On a robot's track tensioner, the idler's axle can be shifted along a slot in a lever and is then clamped there. The clamp force comes from a nut outside the wheel bearing. This part passes it from the bearing to the lever.

- Lever's outer face: 0 mm, the datum. Its slot is 17.5 mm wide.
- Bearing's inner ring: starts at 26.8 mm, 12 mm bore, 18.4 mm outside. Round it lies a rubber seal that turns with the wheel, 0.3 mm below the ring's face.
- Axle: 17 mm across from the lever out to 23.3 mm, then 12 mm through the bearing. It must not take the clamp force itself.
- The wheel turns round this part, with a 27 mm bore from 24.8 mm outward.
- Clamp force: up to 14 kN.
- Exposed to water and grit; 120 needed a year.

The axle is thick near the lever and thin in the bearing, so a plain tube can't do the job. One with a 12 mm bore wouldn't pass over the shank, and one with a 17 mm bore would hardly touch the inner ring.

The spacer is a 24 mm bar, 26.8 mm long, bored 12.2 mm and counterbored 17.25 mm from the lever's end. The counterbore stops 3 mm short, and that lip presses on the ring. The shank ends 0.5 mm before the lip, so all the force goes through the spacer.

The 24 mm outside bears on both edges of the slot and still leaves 1.5 mm to the turning wheel. At 14 kN the wall carries 14,000 / 219 = 64 MPa, and the lip at most 129 MPa in shear. The slot's edges are pressed hardest, with 14,000 / 56 = 250 MPa. Cold-drawn free-cutting steel withstands that and turns cleanly. It is zinc plated.

The last 1 mm at the bearing's end is turned down to 17 mm. With the full 24 mm and a chamfer, the lip's end face would be 23 mm across. It would overhang the inner ring and stand only 0.3 mm from the turning seal, where grit or a bulge in the rubber would make them rub. The step puts the wide part 1.3 mm from the seal. It leaves 2 mm of the lip to take the shear, at 14,000 / 108 = 129 MPa, which the steel still withstands.

The model, in FreeCAD:

```python
"""Idler spacer. It passes over the axle's shank to the lever's cheek (z = 0), and its lip carries the bearing's inner ring"""

import FreeCAD as App
import Part
from FreeCAD import Vector

EDGE = 0.5  # lead-in chamfers
DISC_ZERO = 48
SEAT_Z = -4
SPACER_D, SPACER_BORE = 17, 12.2
BEARING_IN = DISC_ZERO + SEAT_Z
IDLER_COLLAR = 24
IDLER_SHANK = 17
IDLER_SPACER_BORE, IDLER_SPACER_LIP = IDLER_SHANK + 0.25, 3
IDLER_SPACER_NOSE = 1  # turned down to SPACER_D, clear of the bearing's turning seal
PLATE = 5
EYE_WIDE = 24
EYE_PLAY = 0.2
EYE_SHOULDER = EYE_WIDE / 2 + EYE_PLAY
LEVER_IN = EYE_SHOULDER
IDLER_SPACER_LONG = BEARING_IN - LEVER_IN - PLATE

collar = Part.makeCylinder(IDLER_COLLAR / 2, IDLER_SPACER_LONG - IDLER_SPACER_NOSE)
collar = collar.makeChamfer(EDGE, [e for e in collar.Edges if isinstance(e.Curve, Part.Circle)])

spacer = collar.fuse(Part.makeCylinder(SPACER_D / 2, IDLER_SPACER_LONG)).removeSplitter()
spacer = spacer.cut(Part.makeCylinder(IDLER_SPACER_BORE / 2, IDLER_SPACER_LONG - IDLER_SPACER_LIP))
spacer = spacer.cut(Part.makeCylinder(SPACER_BORE / 2, IDLER_SPACER_LONG + 2, Vector(0, 0, -1)))

result = spacer.removeSplitter()
Part.show(result)
```
